Low on each side of a conveyor frame, a rail ties two neighbouring legs together so that they cannot spread or rack lengthwise. The legs are 60 x 60 x 3 mm square tubes at 1,120 mm centres, and the rail's axis runs 190 mm above the floor, in line with theirs. Both ends are welded shut against the legs, whose corners are rounded to 6 mm. People will step on it, so allow for 1 kN at mid-length. The area is damp and dusty. Sixty are needed a year.

I use the legs' own section, 60 x 60 x 3 mm tube in S235. The sides then lie flush, and the rail comes off the same bars as the legs. Only the middle 48 mm of a leg's face is flat, so the rail gets fillet welds above and below, and on its sides the weld fills the groove at the leg's rounded corners. Two square cuts give the length: 1,120 - 60 = 1,060 mm.

A person's weight at mid-length bends it by 1,000 x 1.06/4 = 265 N m, or about 23 MPa. A lighter section would carry that too: the 40 x 40 x 3 mm tube of the conveyor's bed ties would see about 57 MPa and save 2 kg a rail. I keep 60 mm for the flush sides.

The legs close both ends, so the air inside would blow out through the last bit of weld. A 5 mm hole in the middle of the lower wall vents it, and facing down, it takes in little water.

The part in FreeCAD (millimetres):

```python
"""Stringer, along x with z up. The origin is at mid-length on its axis, 190 above the floor."""

import FreeCAD as App
import Part
from FreeCAD import Vector

TUBE_VENT_D = 5
SQUARE_TUBE = (60, 60, 3)
LEG_YS = (370, 1490, 2610)


def rounded_bar(w, h, r, length):
    """Solid bar along x, centred on the origin, with its long edges rounded."""
    bar = Part.makeBox(length, w, h, Vector(-length / 2, -w / 2, -h / 2))
    long_edges = [e for e in bar.Edges if abs(e.CenterOfMass.x) < 0.001]
    return bar.makeFillet(r, long_edges)


def tube(w, h, wall, length):
    """Rectangular hollow section along x."""
    outer = rounded_bar(w, h, 2 * wall, length)
    inner = rounded_bar(w - 2 * wall, h - 2 * wall, wall, length)
    return outer.cut(inner)


def vented(w, h, wall, length):
    """A tube that the welds close at both ends."""
    vent = Part.makeCylinder(TUBE_VENT_D / 2, wall + 2, Vector(0, 0, -h / 2 - 1))
    return tube(w, h, wall, length).cut(vent)


result = vented(*SQUARE_TUBE, LEG_YS[2] - LEG_YS[1] - SQUARE_TUBE[0])
Part.show(result)
```
